The top of a kettle's lid needs a durable visible face that matches the brushed steel band around it. Heights are from that band's top edge: the lid drops into a round well of 56.5 mm radius and may rise 3 mm above the edge. A moulded liner underneath will be shaped to fit this part's inside, and the part must hold itself on the liner's rim, with nothing showing on top. At the back, the liner's hinge tongue, 30 mm wide, passes outward from 51 mm radius and swings up with the lid. Steam, wet fingers and a push to shut it are its daily duty, at 200,000 lids a year.

To match the band, the skin is brushed stainless 304, 0.5 mm thick; the liner behind it gives the stiffness. It is a shallow drawn cap of 55.5 mm radius, which leaves 1 mm to the well all round.

A flat disc would show every dent and hold water, so the middle stands 1 mm above the shoulder, and the lid tops out 2 mm above the band. The shoulder is rounded by 1.75 mm.

For fastening I use the skirt itself. It is drawn straight, then rolled in by 0.6 mm under the liner's rim once the two are together. That needs no screws or glue, and nothing shows from above. A notch 30.8 mm wide gives the hinge tongue 0.4 mm at each side. It is trimmed out after drawing, because an edge cut earlier would distort.

The model, in CadQuery:

```python
"""Lid skin. Its skirt is closed under the liner's bead after fitting.

Heights here are from the lid's shoulder, before rounding, which lies 1 mm above the band's top edge.
"""

import cadquery as cq

SHEET = 0.5
LID_R = 55.5
LID_CROWN = 1
CROWN_R = 36
TONGUE_W = 30
HINGE_NOTCH = [(x, side * (TONGUE_W / 2 + 0.4)) for x, side in ((51, -1), (65, -1), (65, 1), (51, 1))]
LID_ROUND = 1.75


def outline(*points):
    """A polygon; a third number rounds that corner."""
    corners = [p[:2] for p in points]
    s = cq.Sketch().polygon(corners + corners[:1])
    for x, y, radius in (p for p in points if len(p) == 3):
        s = s.reset().vertices(cq.selectors.NearestToPointSelector((x, y, 0))).fillet(radius)
    return s.reset()


def turned(*points):
    """An outline of (radius, height) revolved about z."""
    return cq.Workplane("XZ").placeSketch(outline(*points)).revolve(360, (0, 0, 0), (0, 1, 0))


def lid_face(inset, closed=True):
    """The lid's crowned top and its rim, or the face that lies inset under it."""
    r, bend = LID_R - inset, LID_ROUND - inset
    rim = [(r, 0.41 * inset - 2.5, bend), (LID_R - 0.6 - 0.7 * inset, 0.7 * inset - 3.1)] if closed else [(r, -3.3)]
    return [(0, LID_CROWN - inset), (CROWN_R, LID_CROWN - inset, 300), (r, -inset, bend), *rim]


closed = True

notch = cq.Workplane("XY").polyline(HINGE_NOTCH).close().extrude(5, both=True)

result = turned(*lid_face(0, closed), *reversed(lid_face(SHEET, closed))).cut(notch)
```
